- Fold-down tray for a keyboard and trackball at the front of a pod-cleaning machine in a clean room. Folded up, it closes their recess.
- Datum: the pivot axis, at mid-width. The recess is 425 wide, 189 high and 88.5 deep. The axis lies 10 behind its front and 6 above its floor; both side walls have 4.2 holes for pivots.
- Down: the tray lies level on a trim edge, 14 in front of the axis and 6 below it.
- Up, after 90°: it meets a ball catch whose face is 6 behind the axis, from 173 to 183 above it.
- Keyboard 285 x 140, trackball 66 x 112 and 41 high; 0.6 kg together.
- Loads: resting hands, about 50 N at the front edge; a person leaning, 200 N sideways.
- 20 a year.

The tray has to carry typing hands and still fold into a 189 high recess.

- **Milled from 12 aluminium plate, painted black.** The thickness leaves 3.5 to 4 of metal round each 4 mm pivot pin. At 20 a year, milling needs no tools.
- **Hinge edge rounded to radius 5.5, its lower half about the axis.** The floor is only 6 below; a square edge would reach 6 x 1.41 = 8.5 and jam. Radius 6 leaves no gap either: the painted edge rubs on the floor through the whole swing, and binds if the floor stands higher than the pins' play of 0.1 allows. Radius 5.5 leaves 0.5, or 0.4 with the pins at the bottom of their play. The underside has 0.5 milled off from there to 8 in front of the axis, so that the tray lies on the trim edge and not on the floor. That leaves 3.5 of metal under the pins.
- **424 wide, reaching 181 from the axis.** This leaves 0.5 at each side and 2 under the recess's roof when folded.
- **Pocket 412 x 151, 8 deep.** It takes keyboard and trackball side by side behind a 6 wide rim, and about halves the tray's weight. The front rim is what meets the catch.
- **Pivot holes 3.97, reamed.** The 4 mm pins press in and turn in the recess's walls. Hands load them with 50 x 167 / 14 = 600 N, 300 N each. A sideways push adds 200 x 181 / 424 = 85 N.
- **Knob on the underside.** Folded, the tray lies 4 behind the recess's front, and the gaps of 0.5 and 2 round it are too narrow for a finger, so without a knob nobody can pull it off the catch. A 4.5 hole goes through the pocket's floor, at mid-width and 165 from the axis, countersunk on the keyboard's side. An M4 screw through it holds a knob 15 across and 15 high, which stands 15 - 4 = 11 out of the recess. It is fitted before the keyboard, which covers the screw's head.

The model, in FreeCAD:

```python
"""Keyboard tray."""

import FreeCAD as App
import Part
from FreeCAD import Vector

NICHE_W = 425
TRAY_T = 12
TRAY_L = 181
PIVOT_HOLE = 3.97
FLOOR_GAP = 0.5  # between the hinge edge and the recess's floor
RELIEF_L = 8  # the underside is relieved that far in front of the axis
KNOB_AT = 165  # from the axis
KNOB_HOLE = 4.5
KNOB_SCREW_HEAD = 9
SIDES = (-1, 1)

# Side profile with a round hinge edge, extruded across the width.
# In the names below, "front" is the hinge edge and "back" the edge where the hands rest.
x0 = (1 - NICHE_W) / 2
r = TRAY_T / 2
hinge_r = r - FLOOR_GAP
mid = hinge_r * 0.5 ** 0.5  # halfway round each corner of the hinge edge
front_top = Vector(x0, 0, r)
front_bottom = Vector(x0, 0, -hinge_r)
hinge_top = Vector(x0, hinge_r, FLOOR_GAP)
hinge_bottom = Vector(x0, hinge_r, 0)
relief_top = Vector(x0, -RELIEF_L, -hinge_r)
relief_bottom = Vector(x0, -RELIEF_L, -r)
back_top = Vector(x0, -TRAY_L, r)
back_bottom = Vector(x0, -TRAY_L, -r)
profile = Part.Wire([
    Part.LineSegment(back_bottom, relief_bottom).toShape(),
    Part.LineSegment(relief_bottom, relief_top).toShape(),
    Part.LineSegment(relief_top, front_bottom).toShape(),
    Part.Arc(front_bottom, Vector(x0, mid, -mid), hinge_bottom).toShape(),
    Part.LineSegment(hinge_bottom, hinge_top).toShape(),
    Part.Arc(hinge_top, Vector(x0, mid, FLOOR_GAP + mid), front_top).toShape(),
    Part.LineSegment(front_top, back_top).toShape(),
    Part.LineSegment(back_top, back_bottom).toShape(),
])
tray = Part.Face(profile).extrude(Vector(NICHE_W - 1, 0, 0))

# Keyboard recess, open at the top, with rounded corners
recess = Part.makeBox(NICHE_W - 13, TRAY_L - 30, r + 2,
                      Vector((13 - NICHE_W) / 2, 6 - TRAY_L, -2))
recess = recess.makeFillet(7, [e for e in recess.Edges if e.BoundBox.ZLength > 1])
tray = tray.cut(recess)

# Pivot holes in both ends
for side in SIDES:
    tray = tray.cut(Part.makeCylinder(PIVOT_HOLE / 2, 14,
                                      Vector(side * NICHE_W / 2, 0, 0),
                                      Vector(-side, 0, 0)))

# Hole for the knob's screw, countersunk in the recess's floor
tray = tray.cut(Part.makeCylinder(KNOB_HOLE / 2, TRAY_T, Vector(0, -KNOB_AT, -r)))
tray = tray.cut(Part.makeCone(KNOB_SCREW_HEAD / 2, 0, KNOB_SCREW_HEAD / 2,
                              Vector(0, -KNOB_AT, -2), Vector(0, 0, -1)))

result = tray.removeSplitter()
Part.show(result)
```
